- Earths the core and its steel frame to the cover of an oil-immersed transformer.
- Lower joint, the datum: an M8 thread in the flat top of a clamp flange.
- Upper joint: an M8 thread straight above it, in the underside of a steel rib 25.4 mm wide. The two faces are 137 mm apart and look at each other.
- Core and cover rest on different parts of the tank, so this distance may differ by 4 mm either way. It also changes when the cover lifts the core.
- Worst case: a winding flashes over to the core and 1.7 kA flows for 2 s.
- It works in mineral oil up to 85 °C.
- One per transformer, 60 a year.

Two faces that look at each other and may move 4 mm call for a flexible conductor. A straight strap between them would have to stretch. This one is a U: two legs lie on the faces, and its back stands 50 mm to the side of the bolts, so the thin legs bend as the gap changes.

It is copper strip, 30 × 0.76 mm, laser-cut and folded to an inside radius of 2 mm, which needs no special tool for 60 a year. 

The section is 22.8 mm². A fault of 1,700 A gives 75 A/mm². Copper that starts at 85 °C has a mean resistivity of 0.024 Ω mm²/m as it heats, so 2 s of that warm the strip by 75² × 0.024 × 2/3.45 = about 78 K, to 163 °C. Copper in oil may reach 250 °C in a short circuit.

Each leg has a 9 mm hole for its M8 bolt, 15 mm from the end. The holes lie in line, because the threads do.

CAD program (CadQuery, mm):

```python
"""Frame bond. Earths the rear upper clamp, and with it frame and core, to the cover's rib; its bow takes up the play between core and cover."""

import cadquery as cq

T6 = 6.35
T10 = 9.53
T16 = 15.88
T19 = 19.05
CLEAR = {3: 3.4, 4: 4.5, 5: 5.5, 6: 6.6, 8: 9, 10: 11, 12: 13.5, 16: 18, 20: 22}
SKID_H = 82.55
WALL_H = 1468
FLOOR_TOP = SKID_H + T10
RIM_Z = FLOOR_TOP + WALL_H
RIM_GAP = T6
COVER_Z = RIM_Z + T16 + RIM_GAP
WINDOW_H = 760
PACKETS = [(250, 70), (230, 120), (200, 166), (165, 200), (120, 230)]  # strip width, stack over it: 47,410 mm2 in a 260 circle
YOKE_H = PACKETS[0][0]
LEG_L = WINDOW_H + YOKE_H
FOOT_PAD_T = 2
YOKE_Z = FLOOR_TOP + T19 + FOOT_PAD_T + YOKE_H / 2
TOP_YOKE_Z = YOKE_Z + LEG_L
CLAMP_H = 254
CLAMP_TOP = TOP_YOKE_Z + CLAMP_H / 2
STRAP_T = 0.76
STRAP_W = 30
STRAP_R = 2
FRAME_BOND_BOW = 50
COVER_RIB_H = 70
FRAME_BOND_H = COVER_Z - COVER_RIB_H - CLAMP_TOP

inside = (
    cq.Workplane("XY")
    .box(STRAP_W, STRAP_W / 2 + FRAME_BOND_BOW - STRAP_T / 2, FRAME_BOND_H - 2 * STRAP_T, centered=(True, False, False))
    .translate((0, -STRAP_W / 2, STRAP_T))
    .edges("|X and >Y")
    .fillet(STRAP_R)
)

result = (
    cq.Workplane("XY")
    .box(STRAP_W, STRAP_W / 2 + FRAME_BOND_BOW + STRAP_T / 2, FRAME_BOND_H, centered=(True, False, False))
    .translate((0, -STRAP_W / 2, 0))
    .edges("|X and >Y")
    .fillet(STRAP_R + STRAP_T)
    .cut(inside)
    .cut(cq.Workplane("XY").circle(CLEAR[8] / 2).extrude(FRAME_BOND_H))
)
```
